This shield closes the rear of a motor housing, holds the rear bearing and carries a brake. Cooling air flows forward past its outside. Datum: housing end face, z rearward, y up.

- Housing: 232 mm tube, bore 218 mm, 12 mm deep, sealed; 6 mm dowel at y = 119. The warm aluminium housing outgrows the shield.
- Four M8 tie rods on a 260 mm circle at 45°, up to 11 kN each.
- Bearing 85 mm, z = -20 to -1, about 1 kN; behind it a 4 mm wave spring.
- Shaft: turns inside the shield, up to 45 mm thick, and carries the brake's 48 mm hub from z = 10.
- Brake, 80 N m: friction face at z = 13, three M8 on a 145 mm circle from 30°.
- Brake housing: seat at z = 16, 200 mm pilot, four M6 at (±46, ±106).
- Cowl: inside faces at x, y = ±128.5; M6 at y = ±46, z = 8, both sides.
- Brake leads pass at y = 89.
- 2,000 a year.

Cast iron suits this piece: it makes a good friction face for the brake and a stiff bearing seat, and sand casting gives the uneven outline at 2,000 a year. Bearing seat, spigot and pilot are then turned, and the ends of the ears are milled, since a sand casting varies by more than the 0.2 mm that they leave to the cowl.

The plate is 16 mm thick. A recess of 200 mm, 3 mm deep, centres the brake housing, and its floor is the friction face, with 13 mm of iron left. The bearing sits in a 106 mm hub with 10.5 mm of wall. Its seat runs on to z = 3, which leaves the 4 mm for the spring.

A full square plate would block the air. So the outline is a 232 mm disc with four lugs for the tie rods and narrow ears that reach 128.3 mm, 0.2 mm short of the cowl. Air passes between them.

The spigot carries an O-ring groove. The dowel stands in a radial slot with 0.5 mm of travel; the housing outgrows the iron there by about 0.1 mm, so the dowel clocks the shield without pulling it sideways.

The model, in CadQuery:

```python
"""Rear shield. z = 0 is the housing's end face; names that end in _AT are distances behind the motor's front flange face."""

import math
import cadquery as cq

LEAD_IN = 0.5  # chamfer at bearing seat, spigot and pilot
PITCH = {2.5: 0.45, 3: 0.5, 4: 0.7, 5: 0.8, 6: 1.0, 8: 1.25, 12: 1.75, 16: 2.0}
CLEARANCE = {3: 3.4, 4: 4.5, 5: 5.5, 6: 6.6, 8: 9.0, 12: 13.5}
SHIELD_ROOM_D = 203
CAST_FILLET = 3
TIE_PCD = 260
DOWEL_D = 6
DOWEL_Y = 119
DOWEL_PLAY = 0.05
DOWEL_SLOT = 0.5  # radial freedom: the dowel only clocks the shield, and moves outward with the warm housing
HOUSING_AT, HOUSING_L = 52, 588
HOUSING_END_AT = HOUSING_AT + HOUSING_L
TUBE_D = 232
REGISTER_D = 218
REGISTER_L = 10
REGISTER_PLAY = 0.02  # H7/h7; shrinking the housing over the stator draws its ends in, and leaves a transition fit
GROOVE_W = 4
GROOVE_DEPTH = 2.3
GROOVE_FROM = 3
RIB_X = 46
RIB_TOP = 127
REAR_BEARING, REAR_BEARING_AT = (45, 85, 19), 620  # 6209
WAVE_HIGH = 4
REAR_T, REAR_HUB_D, REAR_HUB_L, REAR_BORE = 16, 106, 22, 66
EAR_W, EAR_TOP, EAR_THREAD, TIE_LUG_W, TIE_LUG_R = 18, 128.3, 17, 34, 11
PASSAGE_D = 10
PASSAGE_Y = 89
PILOT_D = 200
PILOT_DEPTH = 3
BRAKE_PCD = 145
BRAKE_SCREWS_FROM = 30
BELL_SCREW_Y = 106


def tapped(places, d, depth):
    """The room of blind tapped holes along -Z: the thread, and the drill three pitches deeper."""
    thread = places.circle(d / 2).extrude(-depth)
    drill = places.circle((d - PITCH[d]) / 2).extrude(-(depth + 3 * PITCH[d]))
    return thread.union(drill)


def register_profile(face, way):
    """(r, z) points of a shield's spigot with its O-ring groove, from the face that meets the housing."""
    r = (REGISTER_D - REGISTER_PLAY) / 2
    floor = REGISTER_D / 2 - GROOVE_DEPTH
    steps = [(r, 0), (r, GROOVE_FROM), (floor, GROOVE_FROM), (floor, GROOVE_FROM + GROOVE_W), (r, GROOVE_FROM + GROOVE_W),
             (r, REGISTER_L - LEAD_IN), (r - LEAD_IN, REGISTER_L), (SHIELD_ROOM_D / 2, REGISTER_L)]
    return [(radius, face + way * z) for radius, z in steps]


def rear_shield_plate():
    """A disc with eight ears for the cowl, four lugs for the tie rods and one for the dowel; the air passes between them."""
    plate = (
        cq.Workplane("XY")
        .circle(TUBE_D / 2).extrude(REAR_T)
        .rarray(2 * RIB_X, 1, 2, 1).rect(EAR_W, 2 * EAR_TOP).extrude(REAR_T)
        .rarray(1, 2 * RIB_X, 1, 2).rect(2 * EAR_TOP, EAR_W).extrude(REAR_T)
    )
    lugs = (
        cq.Workplane("XY")
        .box(TIE_PCD + 2 * TIE_LUG_R, TIE_LUG_W, REAR_T, centered=(True, True, False))
        .edges("|Z").fillet(TIE_LUG_R)
    )
    for angle in (45, 135):
        plate = plate.union(lugs.rotate((0, 0, 0), (0, 0, 1), angle))
    dowel_lug = (
        cq.Workplane("XY")
        .box(EAR_W, RIB_TOP, REAR_T, centered=(True, False, False))
        .edges("|Z").fillet(CAST_FILLET)
    )
    return (
        plate.union(dowel_lug)
        .edges("|Z")
        .filter(lambda e: abs(math.hypot(e.Center().x, e.Center().y) - TUBE_D / 2) < 0.01 and abs(e.Center().y) > 1)
        .fillet(CAST_FILLET)
    )


seat, floor = REAR_BEARING[1] / 2, REAR_BEARING_AT + REAR_BEARING[2] + WAVE_HIGH - HOUSING_END_AT

# (r, z) section of the spigot and the hub
spigot_section = (
    cq.Sketch()
    .polygon([(0, 1), (REGISTER_D / 2, 1), (REGISTER_D / 2, 0), *register_profile(0, -1), (SHIELD_ROOM_D / 2 - 0.5, 0),
              (REAR_HUB_D / 2 + 1, 0), (REAR_HUB_D / 2, -REAR_HUB_L), (0, -REAR_HUB_L), (0, 1)])
    .vertices(cq.selectors.BoxSelector((REAR_HUB_D / 2, -0.5, -1), (SHIELD_ROOM_D / 2, 0.5, 1)))
    .fillet(CAST_FILLET)
)
spigot = cq.Workplane("XZ").placeSketch(spigot_section).revolve(360, (0, 0, 0), (0, 1, 0))

# bearing seat, bore and brake pilot
bore = (
    cq.Workplane("XZ")
    .polyline([(0, -REAR_HUB_L), (seat + LEAD_IN, -REAR_HUB_L), (seat, LEAD_IN - REAR_HUB_L), (seat, floor),
               (REAR_BORE / 2, floor), (REAR_BORE / 2, REAR_T - PILOT_DEPTH),
               (PILOT_D / 2, REAR_T - PILOT_DEPTH), (PILOT_D / 2, REAR_T - LEAD_IN), (PILOT_D / 2 + LEAD_IN, REAR_T), (0, REAR_T)])
    .close()
    .revolve(360, (0, 0, 0), (0, 1, 0))
)

shield = (
    rear_shield_plate()
    .union(spigot)
    .cut(bore)
    .copyWorkplane(cq.Workplane("XY", origin=(0, 0, REAR_T)))
    .polarArray(TIE_PCD / 2, 45, 360, 4).hole(CLEARANCE[8])
    .polarArray(BRAKE_PCD / 2, BRAKE_SCREWS_FROM, 360, 3).hole(8)
    .rarray(2 * RIB_X, 2 * BELL_SCREW_Y, 2, 2).hole(6)
    .pushPoints([(0, PASSAGE_Y)]).hole(PASSAGE_D)
    .pushPoints([(0, DOWEL_Y)])
    .slot2D(DOWEL_SLOT + DOWEL_D + DOWEL_PLAY, DOWEL_D + DOWEL_PLAY, 90)
    .cutBlind(-REAR_T)
)

for side in (-1, 1):
    ear_ends = cq.Workplane(cq.Plane(origin=(side * EAR_TOP, 0, REAR_T / 2), xDir=(0, 1, 0), normal=(side, 0, 0)))
    shield = shield.cut(tapped(ear_ends.pushPoints([(-RIB_X, 0), (RIB_X, 0)]), 6, EAR_THREAD))

result = shield
```
